All services of a robot arm enter through one panel on the back of its iron base. x and y are from the panel's centre.

- Opening in the base: 120 × 98 mm, with a flat rim around it, 144 × 122 mm in all. M4 threads at x = 0 and ±66, y = ±55.
- Two round receptacles, 31.5 mm barrel, mounted from behind on a 39 mm square flange with four M3 screws at 31 mm pitch: one for power, one for signals.
- One user receptacle and two air fittings, each M12 with an 18 mm nut behind.
- A battery holder, 58 × 20 mm body, that must go in and out from outside. Its lid has M3 screws 68 mm apart.
- An M4 earth point.
- Plugs are pushed and pulled by hand, in oil mist.
- 300 a year.

The panel is a flat piece with many holes, and 300 a year doesn't pay for a punch tool. Laser-cut DC01, 2 mm thick and zinc plated, gives all the holes in one setting and conducts to the earth screw.

The two receptacles sit side by side at x = 24 and −22, y = −6, in 32 mm holes. At 46 mm apart, their 39 mm flanges keep 7 mm between them. The three M12 fittings stand in a row below at y = −38, 26 mm apart, which leaves 5 mm between the corners of the 18 mm nuts. The battery's window, 60 × 22 mm, is at the top, 15 mm clear of the receptacles' holes. Its two screws go into M3 threads in the plate, four turns deep, because no one can hold a nut behind it. Everything else that is screwed through has clearance holes.

CAD program (build123d, mm):

```python
"""Connector plate."""

from functools import cache
from types import SimpleNamespace as Sizes
from build123d import *

PLATE_W = 144
PLATE_H = 122
PLATE_T = 2
PLATE_CORNER = 4
PLATE_SCREWS = [(x, y) for x in (-66, 0, 66) for y in (-55, 55)]
PORTS = Sizes(power=(24, -6), encoder=(-22, -6), user=(26, -38), air=[(0, -38), (-26, -38)], battery=(0, 36), earth=(50, 30), window=(60, 22), battery_pitch=68, big=32, small=12, pitch=31, air_d=12.2)
CLEAR = {2.5: 2.9, 3: 3.4, 4: 4.5, 5: 5.5, 6: 6.6}
UP = (Align.CENTER, Align.CENTER, Align.MIN)


def disc(d, z0, z1, at=Plane.XY, places=((0, 0),), mode=Mode.ADD):
    with Locations(at), Locations([(x, y, min(z0, z1)) for x, y in places]):
        Cylinder(d / 2, abs(z1 - z0), align=UP, mode=mode)


def bore(d, z0, z1, at=Plane.XY, places=((0, 0),)):
    disc(d, z0, z1, at, places, Mode.SUBTRACT)


def port_screws():
    return [(x + i * PORTS.pitch / 2, y + k * PORTS.pitch / 2) for x, y in (PORTS.power, PORTS.encoder) for i in (-1, 1) for k in (-1, 1)]


def battery_screws():
    return [(PORTS.battery[0] + k * PORTS.battery_pitch / 2, PORTS.battery[1]) for k in (-1, 1)]


def plate_holes():
    return [(CLEAR[4], [*PLATE_SCREWS, PORTS.earth]), (CLEAR[3], port_screws()), (PORTS.big, [PORTS.power, PORTS.encoder]), (PORTS.small + 0.2, [PORTS.user]), (PORTS.air_d, PORTS.air)]


@cache
def make_connector_plate():
    with BuildPart() as p:
        with BuildSketch():
            RectangleRounded(PLATE_W, PLATE_H, PLATE_CORNER)
            with Locations(PORTS.battery):
                RectangleRounded(*PORTS.window, 1, mode=Mode.SUBTRACT)
        extrude(amount=PLATE_T)
        for d, places in [*plate_holes(), (3, battery_screws())]:
            bore(d, 0, PLATE_T, places=places)
    return p.part


result = make_connector_plate()
```
